This piece covers the tail deck of a spray drone, round a battery that lifts out upwards. Measure x aft from the rotors' centre, y across and z up from the ground, in mm.

It meets the tail shell's level rim at z = 309, whose corners are, within 1.2 mm, (66, ±112), (108, ±112), (144, ±132), (198, ±108), (204, ±84), (240, ±57) and (254, ±41). The deck's top is z = 310. Screw heads at x = 70 reach z = 313.

Four flanged steel sleeves, 5 high with a 0.8 flange on top, stand on the deck: body 5, flange 6.8 at (92, ±104); body 6.4, flange 8.4 at (190.5, ±96.4). Their screws clamp the deck, which must not loosen.

The battery fills x = 73 to 199, |y| ≤ 34; its latch swings out to y = 39.5 at z = 370. Its socket ends at x = 230. The tank's back reaches x = 70. Outdoor use, showers, rotor wash; 1,500 a year.

Only 3 mm lies between tank and battery, too little for a wall with clearance on both sides. So the cover is a U: two sides joined behind the battery socket, and open at the front. The opening is 39 mm to each side at its foot and widens by 1° upwards, to 40.2 mm at z = 370, which clears the latch. It ends at x = 236, behind the socket.

I mould it in PC-ABS, 2 mm thick, with sloping facets that stiffen it and release in one upward pull.

The deck's screws must not clamp through plastic that creeps. Each sleeve therefore passes through the cover with 0.2 mm of play on diameter, and its flange only keeps the cover down, on a foot 4.2 mm thick that stands on the deck. Wells above the sleeves let the screws in.

The front edge stops at z = 314, 1 mm above the deck's screw heads.

The model, in CadQuery:

```python
"""Rear cover."""

import math
import cadquery as cq

ROTOR_X, ROTOR_Y = 330, 485
ARM_ANGLE, ARM_LENGTH = 23.5, 398  # the angle is from y, the length from shell to rotor
RAIL_Z = (258, 308)
DECK_T = 2
DECK_TOP = RAIL_Z[1] + DECK_T
RAIL_SCREW = (92, 104)
SADDLE_SCREW = (-14, -27)
SHELL_Z = 253.5
SHELL_X = 66
SHELL_Y = 112
SEAM_Z = 309
WAIST_X, SOCKET_FACE = 108, (-30, 29)
TAIL_PLAN = [(204, 84), (240, 57), (254, 41)]
COVER_WALL, TAIL_BRIM, COVER_CLEAR_Z = 2, 10, 314
TAIL_WELL_Z = 315
COVER_SLEEVES, SLEEVE_FLANGE = {3: (5, 6.8), 4: (6.4, 8.4)}, 0.8  # body and flange for each screw
BATTERY_SLOT = (39, 236)  # half width and rear end of the rear cover's opening

ROOT = cq.Location((ROTOR_X, ROTOR_Y, 0), (0, 0, 1), 90 - ARM_ANGLE) * cq.Location((-ARM_LENGTH, 0, 0))


def tan(degrees):
    return math.tan(math.radians(degrees))


def at_root(along, across):
    """Plan position of a spot on the rear right arm's root."""
    return (ROOT * cq.Location((along, across, 0))).toTuple()[0][:2]


def both_sides(x, y):
    """A point and its twin across the centre line."""
    return [(x, -y), (x, y)]


def faceted(facets, inside, inset=0.0):
    """A convex body, symmetric in y: each facet passes through three corners and is moved in by inset."""
    body = cq.Workplane("XY", origin=inside).box(900, 900, 900)
    for corners in facets:
        for side in (1, -1):
            a, b, c = (cq.Vector(x, side * y, z) for x, y, z in corners)
            normal = (b - a).cross(c - a).normalized()
            normal = normal * math.copysign(1, normal.dot(a - cq.Vector(inside)))
            if side == 1 or abs(normal.y) > 1e-9:
                facet = cq.Plane(a - normal * inset, b - a, normal)
                body = body.cut(cq.Workplane(facet).rect(3000, 3000).extrude(2000))
    return body


def moved_out(plan, shifts):
    """The corners of a polygon whose sides are moved outwards, each by its own amount."""
    sides = list(zip(plan, [*plan[1:], plan[0]]))
    hand = math.copysign(1, sum(a[0] * b[1] - b[0] * a[1] for a, b in sides))
    lines = []
    for (a, b), shift in zip(sides, shifts):
        nx, ny = hand * (b[1] - a[1]) / math.dist(a, b), hand * (a[0] - b[0]) / math.dist(a, b)
        lines.append((nx, ny, nx * a[0] + ny * a[1] + shift))
    return [
        ((c * q - r * b) / (a * q - p * b), (a * r - p * c) / (a * q - p * b))
        for (a, b, c), (p, q, r) in zip([lines[-1], *lines], lines)
    ]


def drafted(plan, heights, draft):
    """A polygon drawn through two heights, its sides leaning in from the first one."""
    low, high = heights
    top_plan = moved_out(plan, [-(high - low) * tan(draft)] * len(plan))
    bottom = [(x, y, low) for x, y in plan]
    top = [(x, y, high) for x, y in top_plan]
    loops = [bottom, top] + [[bottom[k - 1], bottom[k], top[k], top[k - 1]] for k in range(len(plan))]
    faces = [cq.Face.makeFromWires(cq.Wire.makePolygon([cq.Vector(*p) for p in loop], close=True)) for loop in loops]
    return cq.Solid.makeSolid(cq.Shell.makeShell(faces))


def mirrored_plan(half):
    return [*half, *((x, -y) for x, y in reversed(half))]


def under_seam(rise=0.0):
    """All that lies below the seam between shell and cover."""
    return cq.Workplane("XY", origin=(0, 0, 150)).rect(800, 500).extrude(SEAM_Z + rise - 150)


TAIL_FRONT = [(67, 0, 309), (67, 50, 309), (75, 0, 378)]
TAIL_HIP = [
    [(68, 109, 319), (205, 94, 319), (69, 99, 334)],
    [(217, 46, 359), (201, 84, 342), (70, 82, 342)],
    [(207, 86, 320), (239, 54, 320), (217, 46, 359)],
    [(240, 0, 325), (240, 40, 325), (219, 0, 360)],
    [(70, 0, 360), (200, 0, 360), (70, 40, 360)],
]
TAIL_HUMP = [
    [(70, 83, 343), (184, 76, 346), (75, 45, 378)],
    [(75, 0, 378), (199, 0, 362), (75, 40, 378)],
    [(184, 76, 346), (199, 46, 361), (215, 46, 345)],
    [(205, 0, 340), (205, 20, 340), (201, 0, 362)],
    [(70, 86, 320), (184, 79, 320), (70, 84, 343)],
]
TAIL_STEP = [
    [(222, 65, 319), (252, 38, 319), (222, 58, 331)],
    [(253, 0, 319), (253, 20, 319), (251, 0, 329)],
    [(222, 0, 332), (252, 0, 328), (222, 20, 332)],
    [(210, 0, 319), (210, 20, 319), (211, 0, 330)],
]


def shell_ring():
    """The shell's outline at the seam: its sides have a degree of draft."""
    socket = [at_root(0, -t) for t in SOCKET_FACE]
    plan = mirrored_plan([(SHELL_X - 4, SHELL_Y), (WAIST_X, SHELL_Y), *socket, *TAIL_PLAN])
    return moved_out(plan, [(SEAM_Z - SHELL_Z) * tan(1)] * (len(plan) - 1) + [0])


def cover_body(inset=0.0, past=0.0):
    """The cover as one solid: a faceted roof on a brim. With inset, the room under it; past: how far it runs below the seam."""
    rim = shell_ring()
    plan = moved_out(rim, [0.4 - inset] * len(rim))
    return (
        under_seam(TAIL_BRIM - inset)
        .union(faceted(TAIL_HIP, (150, 0, 330), inset))
        .union(faceted(TAIL_HUMP, (150, 0, 350), inset))
        .union(faceted(TAIL_STEP, (235, 0, 322), inset))
        .intersect(faceted([TAIL_FRONT], (150, 0, 330), inset))
        .intersect(drafted(plan, (SEAM_Z - 8, 410), 1))
        .cut(under_seam(-past))
    )


TAIL_SCREWS = {3: both_sides(*RAIL_SCREW), 4: both_sides(*at_root(*SADDLE_SCREW))}


def battery_slot():
    half, rear = BATTERY_SLOT
    return drafted(mirrored_plan([(50, half), (rear - 8, half), (rear, half - 8)]), (SEAM_Z - 5, 390), -1)


def deck_clearance():
    """The rear cover's front wall stops above the deck's screw heads."""
    return drafted(mirrored_plan([(50, 110.3), (76, 110.3)]), (SEAM_Z - 5, COVER_CLEAR_Z), 2)


cover = cover_body().cut(cover_body(COVER_WALL, 3)).cut(battery_slot()).cut(deck_clearance())

post_room = cover_body(COVER_WALL / 2)
for d, spots in TAIL_SCREWS.items():
    body, head = (size + 0.4 for size in COVER_SLEEVES[d])
    for x, y in spots:
        post = cq.Solid.makeCone(head / 2 + 1.4, head / 2 + 1.9, 30, cq.Vector(x, y, DECK_TOP))
        well = cq.Solid.makeCone(head / 2, (head + 1) / 2, 30, cq.Vector(x, y, TAIL_WELL_Z - SLEEVE_FLANGE))
        bore = cq.Solid.makeCylinder((body - 0.2) / 2, TAIL_WELL_Z - DECK_TOP, cq.Vector(x, y, DECK_TOP))
        cover = cover.union(post_room.intersect(post)).cut(well).cut(bore)

result = cover
```
